Two long links keep the gripper of a palletizing robot level. Each joins two bearing eyes, and its length sets the level.
- Eye centres 760 mm apart.
- One eye is threaded M20 × 1.5, the other M20 × 2.5, both right-hand. Each thread starts 68 mm from the eye's centre and is 30 mm deep.
- A lock nut 10 mm high stands against each eye.
- Pull 750 N in work, 15 kN when the arm runs into an end stop.
- A fitter must be able to adjust the length with both eyes already pinned, and hold the link while locking it.
- Carried on the arm, so light; splashed now and then.
- 600 a year.

Both threads are right-hand, so turning the rod screws it into one eye and out of the other. The pitches differ by 1 mm, and that is the change in length per turn. No eye has to come off its pin.

The rod is drawn S355 tube, 25 outside and 12 inside, turned and threaded at the ends. The bore saves 0.6 kg against solid bar. The weakest section is the groove behind the coarse thread, 16 mm over the 12 mm bore, or 88 mm². At 15 kN it sees 170 MPa, about half the steel's yield.

The rod is 676 long, so each end reaches 26 mm into its eye and stops 4 mm short of the thread's end. Outside the lock nut, 6 mm of thread stays free for adjustment. Behind each thread, two flats 22 across take a spanner.

The part in CadQuery (millimetres):

```python
"""Rod."""

import cadquery as cq

LINK = 760  # from eye centre to eye centre
ROD_D, ROD_BORE, ROD_THREAD = 25, 12, 20
ROD_PITCHES = (1.5, 2.5)  # one turn of a rod in its two eyes sets its length by 1 mm
ROD_END = 42
ROD_SHOULDER = 88
ROD_FLATS = (22, 26)

ROD_RELIEF = 4


def rod_end_profile(pitch):
    """One end of a rod, measured from the centre of its eye."""
    r, relief_z, deep = ROD_THREAD / 2, ROD_SHOULDER - ROD_RELIEF, 0.8 * pitch
    return [
        (r - deep, ROD_END),
        (r, ROD_END + deep),
        (r, relief_z),
        (r - deep, relief_z),
        (r - deep, ROD_SHOULDER),
        (ROD_D / 2 - 1, ROD_SHOULDER),
        (ROD_D / 2, ROD_SHOULDER + 1),
    ]


def make_rod():
    """A thick tube along z, threaded M20, fine at one end and coarse at the other, with spanner flats behind each thread."""
    fine, coarse = ([(ROD_BORE / 2, ROD_END), *rod_end_profile(pitch)] for pitch in ROD_PITCHES)
    across, length = ROD_FLATS
    flats = (
        cq.Workplane("XY")
        .pushPoints([
            (0, side * (across / 2 + 5), z)
            for side in (-1, 1)
            for z in (ROD_SHOULDER + length / 2 - 1, LINK - ROD_SHOULDER - length / 2 + 1)
        ])
        .box(ROD_D, 10, length + 2)
    )
    return (
        cq.Workplane("XZ")
        .polyline(fine + [(r, LINK - z) for r, z in coarse[::-1]])
        .close()
        .revolve(360, (0, 0), (0, 1))
        .cut(flats)
    )


result = make_rod()
```
